We need the body of a small pneumatic gripper. It houses the piston, carries the jaws and is held in the robot's frame. Datum: on the shank's axis, under the cover's centre; "behind" runs towards the air port.

- A 20 mm split clamp holds the shank. A G1/8 fitting screws into its rear end.
- A 15.8 mm piston, free seal lip 16.3 mm, works in a 16 mm bore and stops 66 mm behind. Air is 6 bar.
- Two 12 mm thick jaws swing sideways on 4 × 20 mm dowels, 6.5 mm either side and 3 mm behind. Tails reach 25.3 mm behind, their rollers 26.7 mm.
- A 20.4 × 1.8 mm disc with one M3 × 5 countersunk screw traps the dowels, which must come out for service.

If air comes on with the jaws out, the piston must leave gently. Head at most 30 mm thick, light, 70 °C, oil mist. 500 a year.

One piece of 25 mm square aluminium bar, turned, bored, milled, honed and anodised, needs no joint between cylinder and head. The 2 mm shank wall sees only 0.6 × 8/2 = 2.4 MPa from the air.

The bore is closed at the rear, so the piston enters from the nose. A 16.8 mm mouth lets the seal lip pass freely. It ends 31 mm behind the datum, 1 mm past the slot, and a 15° lead-in follows. A 0.8 mm throttle between port and cylinder slows a loose piston.

The slot is 12.2 mm high and guides the jaws with 0.2 mm of play. It is open at both sides for the tails, and its 13 mm round end clears them.

The dowel holes are blind, 20.7 mm deep, so the dowels rest on a step. Holes of 2 mm below let a punch push them out. The disc's recess is only 1.1 mm deep, which leaves 3 mm of M3 thread above the mouth.

CAD program (FreeCAD, mm):

```python
"""Body."""

import math

import FreeCAD as App
import Part
from FreeCAD import Vector

HEAD = 25  # across the square head, both ways; the nose is a half round of this diameter
HEAD_EDGE_R = 1
SHANK_D = 20  # fits the 20 mm split clamps of gripper frames, h9
SHANK_START = 34  # the 45 degree shoulder ends here
SHANK_END = 77
SHANK_CHAMFER = 1
SLOT, SLOT_CHAMFER = 12.2, 0.3  # the chamfer leads the jaws in
RELIEF_D = 13  # the slot's round end
RELIEF_FROM, RELIEF_TO = 18, 23.5
MOUTH_D = 16.8  # the piston and the reamer go in from the nose, between the cheeks; the seal's free lip passes clear
MOUTH_END = 31  # behind the slot's round end, so that the lip first touches an unbroken lead-in
LEAD_ANGLE = 15  # a side; leads the seal's lip into the bore
BORE_D = 16  # H8, honed to Ra 0.2 before it is anodised
BORE_END = 66  # the piston's rear stop
SUMP_D, SUMP = 15.5, 1  # left unreamed at the bore's floor
PORT_D = 9.73
PORT_DRILL = 8.8
PORT_DEPTH = 8
PORT_CHAMFER, PORT_FLOOR = 0.3, 9.5
THROTTLE_D = 0.8  # softens the stroke; with the jaws out, 6 bar pushes the piston from its bore at only about 2.5 m/s, 0.05 J
RECESS_D, RECESS_CHAMFER = 20.6, 0.2
RECESS_DEPTH = 1.1  # leaves one diameter of thread under it
PIVOT_X, PIVOT_Y = 6.5, 3
PIVOT_HOLE_D = 4.07  # 4.045 once anodised: the pins slip in with 0.03 to 0.05 of play
PIVOT_END_PLAY = 0.7  # the longest dowel of its tolerance still lets the cover seat
PUNCH_HOLE_D = 2  # for pushing the pivot pins out from below
HOLE_CHAMFER = 0.3
SCREW_D = 3
PIVOT_PIN_L = 20
RECESS_Z = HEAD / 2 - RECESS_DEPTH
PIVOT_FLOOR_Z = RECESS_Z - PIVOT_END_PLAY - PIVOT_PIN_L
BORE_START = MOUTH_END + (MOUTH_D - BORE_D) / 2 / math.tan(math.radians(LEAD_ANGLE))


def turned(points):
    """Solid of revolution about the Y axis, from (radius, y) points."""
    profile = Part.makePolygon([Vector(r, y, 0) for r, y in points + points[:1]])
    return Part.Face(profile).revolve(Vector(0, 0, 0), Vector(0, 1, 0), 360)


# square bar with a round nose
r, z = HEAD / 2, -HEAD / 2
nose = Part.Arc(Vector(-r, 0, z), Vector(0, -r, z), Vector(r, 0, z)).toShape()
sides = Part.makePolygon([Vector(r, 0, z), Vector(r, SHANK_END, z), Vector(-r, SHANK_END, z), Vector(-r, 0, z)])
body = Part.Face(Part.Wire([nose] + sides.Edges)).extrude(Vector(0, 0, HEAD))
rims = [e for e in body.Edges
        if abs(abs(e.CenterOfMass.z) - HEAD / 2) < 1e-4 and e.CenterOfMass.y < SHANK_END - 1]
body = body.makeFillet(HEAD_EDGE_R, rims)

# shoulder and shank
body = body.cut(turned([
    (SHANK_D / 2, SHANK_START), (HEAD, SHANK_START + SHANK_D / 2 - HEAD), (HEAD, SHANK_END),
    (SHANK_D / 2 - SHANK_CHAMFER, SHANK_END), (SHANK_D / 2, SHANK_END - SHANK_CHAMFER)]))

# slot for the jaws, and its round end
body = body.cut(Part.makeBox(2 * HEAD, 2 * HEAD, SLOT, Vector(-HEAD, RELIEF_TO - 2 * HEAD, -SLOT / 2)))
lips = [e for e in body.Edges
        if abs(abs(e.CenterOfMass.z) - SLOT / 2) < 1e-4 and e.CenterOfMass.y < RELIEF_FROM]
body = body.makeChamfer(SLOT_CHAMFER, lips)
r = RELIEF_D / 2
relief = Part.Wire([
    Part.LineSegment(Vector(-HEAD, RELIEF_FROM, -r), Vector(-HEAD, RELIEF_TO, -r)).toShape(),
    Part.Arc(Vector(-HEAD, RELIEF_TO, -r), Vector(-HEAD, RELIEF_TO + r, 0), Vector(-HEAD, RELIEF_TO, r)).toShape(),
    Part.LineSegment(Vector(-HEAD, RELIEF_TO, r), Vector(-HEAD, RELIEF_FROM, r)).toShape(),
    Part.Arc(Vector(-HEAD, RELIEF_FROM, r), Vector(-HEAD, RELIEF_FROM - r, 0), Vector(-HEAD, RELIEF_FROM, -r)).toShape(),
])
body = body.cut(Part.Face(relief).extrude(Vector(2 * HEAD, 0, 0)))

# cylinder, bored from the nose, throttle and air port
body = body.cut(turned([
    (0, -HEAD), (MOUTH_D / 2, -HEAD), (MOUTH_D / 2, MOUTH_END), (BORE_D / 2, BORE_START),
    (BORE_D / 2, BORE_END - SUMP), (SUMP_D / 2, BORE_END - SUMP), (SUMP_D / 2, BORE_END),
    (THROTTLE_D / 2, BORE_END), (THROTTLE_D / 2, SHANK_END - PORT_FLOOR), (PORT_DRILL / 2, SHANK_END - PORT_FLOOR),
    (PORT_DRILL / 2, SHANK_END - PORT_DEPTH), (PORT_D / 2, SHANK_END - PORT_DEPTH),
    (PORT_D / 2, SHANK_END - PORT_CHAMFER), (PORT_D / 2 + PORT_CHAMFER, SHANK_END), (0, SHANK_END)]))

# recess for the cover, its thread, and the pivot holes under it
body = body.cut(Part.makeCylinder(RECESS_D / 2, RECESS_DEPTH, Vector(0, 0, RECESS_Z)))
body = body.cut(Part.makeCone(RECESS_D / 2, RECESS_D / 2 + RECESS_CHAMFER, RECESS_CHAMFER,
                              Vector(0, 0, HEAD / 2 - RECESS_CHAMFER)))
body = body.cut(Part.makeCylinder(SCREW_D / 2, RECESS_Z))
for x in (PIVOT_X, -PIVOT_X):
    body = body.cut(Part.makeCylinder(PIVOT_HOLE_D / 2, RECESS_Z - PIVOT_FLOOR_Z, Vector(x, PIVOT_Y, PIVOT_FLOOR_Z)))
    body = body.cut(Part.makeCone(PIVOT_HOLE_D / 2, PIVOT_HOLE_D / 2 + HOLE_CHAMFER, HOLE_CHAMFER,
                                  Vector(x, PIVOT_Y, RECESS_Z - HOLE_CHAMFER)))
    body = body.cut(Part.makeCylinder(PUNCH_HOLE_D / 2, HEAD, Vector(x, PIVOT_Y, -HEAD / 2)))

result = body.removeSplitter()
Part.show(result)
```
